Two of these frames hold up a 2.3 kg camera drone, one ahead of its middle and one behind. Each joins four parallel 8 mm carbon tubes that pass square through it. Measured from the centre line and the floor, two rails lie 30 mm out and 146 mm up, and two skids lie 112 mm out and 19 mm up. The rails must come out again for repair, while the skids stay for good.

A hard level landing pushes each skid up with 41 N at the frame. Rubber grommets on the rails begin 4.5 mm from the frame's middle plane, so it can't be thicker than 9 mm there. It is used outdoors, and 6,000 are needed a year.

An arch joins all four tubes in one piece, and 6,000 a year pays for a mould in PA6-GF30. The frame is 8 mm thick and parted in its middle plane, with each half drafted 1 degree.

Legs and bar are 14 mm deep. Slots and windows leave 3.5 mm chords at their edges, which saves mass where bending needs little material. The bar bends most between the rails: 41 N on an 82 mm lever gives about 25 MPa at the clamp screws' holes, well under the strength of moist nylon.

All tube holes are 8.08 mm. The skids are bonded in theirs, in eyes 16 mm across. For the rails, a 1.2 mm slit runs from each hole to the bar's middle window. An M3 screw 9.5 mm inside each rail draws the slit together into a brass insert, so the rail is gripped and can be freed with a hex key. One slide draws the pins for both screw holes.

CAD program (FreeCAD, mm):

```python
"""Leg frame."""

import math
import FreeCAD as App
import Part
from FreeCAD import Vector

RAIL_X = 30
RAIL_Z = 146
DRAFT = 1
CLEAR = {2: 2.2, 2.5: 2.7, 3: 3.2}  # clearance holes by thread
INSERT_L = 4  # length of the heat-set inserts; their holes are thread + 1 across, and their knurls 0.5 larger than the holes
TUBE_OD = 8
SKID_X = 112
FOAM_D = 38
SKID_Z = FOAM_D / 2
LEG_T = 8
LEG_CENTRE = (10, 49)
LEG_R = 107
LEG_W = 14
CHORD_W = 3.5
BAR_H = 14
EYE_D = 16
LEG_SLOT_FIRST, LEG_SLOT_STEP, LEG_SLOT_SPAN, LEG_SLOTS = -10.5, 19, 13.5, 4
CLAMP_X, CLAMP_SLIT, BAR_WINDOW_L, SIDE_WINDOW_X, SIDE_WINDOW_L = 20.5, 1.2, 33, 47.5, 19
SIDES = (1, -1)


def polar(r, angle, centre=(0, 0)):
    a = math.radians(angle)
    return centre[0] + r * math.cos(a), centre[1] + r * math.sin(a)


def arc(centre, radius, start, end):
    """Start, middle and end point of an arc."""
    return [polar(radius, angle, centre) for angle in (start, (start + end) / 2, end)]


def outline(arcs, z):
    """A closed wire at height z: arcs in order, with straight lines across the gaps."""
    arcs = [[Vector(x, y, z) for x, y in points] for points in arcs]
    edges = []
    for points, following in zip(arcs, arcs[1:] + arcs[:1]):
        edges.append(Part.Arc(*points).toShape())
        if points[-1].distanceToPoint(following[0]) > 1e-6:
            edges.append(Part.LineSegment(points[-1], following[0]).toShape())
    return Part.Wire(edges)


def arc_slot(radius, width, middle, span, centre, z):
    start, end = middle - span / 2, middle + span / 2
    return outline([
        arc(centre, radius + width / 2, start, end),
        arc(polar(radius, end, centre), width / 2, end, end + 180),
        arc(centre, radius - width / 2, end, start),
        arc(polar(radius, start, centre), width / 2, start + 180, start + 360),
    ], z)


def window(x, length, height, corner, z):
    """A rectangle with round corners in the middle of the bar."""
    dx, dy = length / 2 - corner, height / 2 - corner
    quadrants = ((1, 1), (-1, 1), (-1, -1), (1, -1))
    return outline([arc((x + sx * dx, RAIL_Z + sy * dy), corner, 90 * k, 90 * k + 90)
                    for k, (sx, sy) in enumerate(quadrants)], z)


def leg_outline(z, inset):
    """An arch of two legs and a bar; y is the height above the floor."""
    cy = LEG_CENTRE[1]
    outer, inner = LEG_R + LEG_W / 2 - inset, LEG_R - LEG_W / 2 + inset
    top, under = RAIL_Z + BAR_H / 2 - inset, RAIL_Z - BAR_H / 2 + inset
    corner = 20

    def angle_at(radius, y):
        return math.degrees(math.asin((y - cy) / radius))

    outer_end = angle_at(outer - corner, top - corner)
    inner_end = angle_at(inner - corner, under - corner)
    right = [
        arc(polar(outer - corner, outer_end, LEG_CENTRE), corner, 90, outer_end),
        arc(LEG_CENTRE, outer, outer_end, angle_at(outer, SKID_Z - 1)),
        arc(LEG_CENTRE, inner, angle_at(inner, SKID_Z + 2), inner_end),
        arc(polar(inner - corner, inner_end, LEG_CENTRE), corner, inner_end, 90),
    ]
    left = [[(-x, y) for x, y in reversed(points)] for points in reversed(right)]
    return outline(right + left, z)


def clamp_holes():
    holes = []
    for s in SIDES:
        x, top = s * CLAMP_X, RAIL_Z + BAR_H / 2
        holes.append(Part.makeCylinder(2, 2 * INSERT_L, Vector(x, top - INSERT_L, 0), Vector(0, 1, 0)))
        holes.append(Part.makeCone(CLEAR[3] / 2, CLEAR[3] / 2 + 0.15, BAR_H, Vector(x, top - BAR_H, 0), Vector(0, 1, 0)))
    return holes


lean = LEG_T / 2 * math.tan(math.radians(DRAFT))
frame = Part.makeLoft([leg_outline(0, 0), leg_outline(LEG_T / 2, lean)], True, True)
eyes = [Part.makeCone(EYE_D / 2, EYE_D / 2 - lean, LEG_T / 2, Vector(s * SKID_X, SKID_Z, 0)) for s in SIDES]
frame = frame.multiFuse(eyes).removeSplitter()

levels = ((0, lean), (LEG_T / 2, 0))  # the pockets narrow towards the middle plane
pockets = []
for k in range(LEG_SLOTS):
    middle = LEG_SLOT_FIRST + k * LEG_SLOT_STEP + LEG_SLOT_SPAN / 2
    pockets.append(Part.makeLoft([arc_slot(LEG_R, LEG_W - 2 * CHORD_W - 2 * inset, middle, LEG_SLOT_SPAN, LEG_CENTRE, z)
                                  for z, inset in levels], True, True))
pockets.append(Part.makeLoft([window(SIDE_WINDOW_X, SIDE_WINDOW_L - 2 * inset, BAR_H - 2 * CHORD_W - 2 * inset, 3 - inset, z)
                              for z, inset in levels], True, True))
pockets += [pocket.mirror(Vector(0, 0, 0), Vector(1, 0, 0)) for pocket in pockets]
pockets.append(Part.makeLoft([window(0, BAR_WINDOW_L - 2 * inset, BAR_H - 2 * CHORD_W - 2 * inset, 2 - inset, z)
                              for z, inset in levels], True, True))
frame = frame.cut(pockets)

slit = [Vector(-RAIL_X, RAIL_Z + s * (CLAMP_SLIT / 2 + more), z)
        for s, more, z in ((-1, 0, 0), (1, 0, 0), (1, lean, LEG_T / 2), (-1, lean, LEG_T / 2))]
slit = Part.Face(Part.makePolygon(slit + slit[:1])).extrude(Vector(2 * RAIL_X, 0, 0))
frame = frame.cut(slit)  # the slit of both rail clamps

frame = frame.fuse(frame.mirror(Vector(0, 0, 0), Vector(0, 0, 1))).removeSplitter()
tubes = [Part.makeCylinder(TUBE_OD / 2 + 0.04, LEG_T, Vector(s * x, y, -LEG_T / 2))
         for s in SIDES for x, y in ((RAIL_X, RAIL_Z), (SKID_X, SKID_Z))]
frame = frame.cut(tubes)
frame = frame.cut(clamp_holes()).removeSplitter()

result = frame
Part.show(result)
```
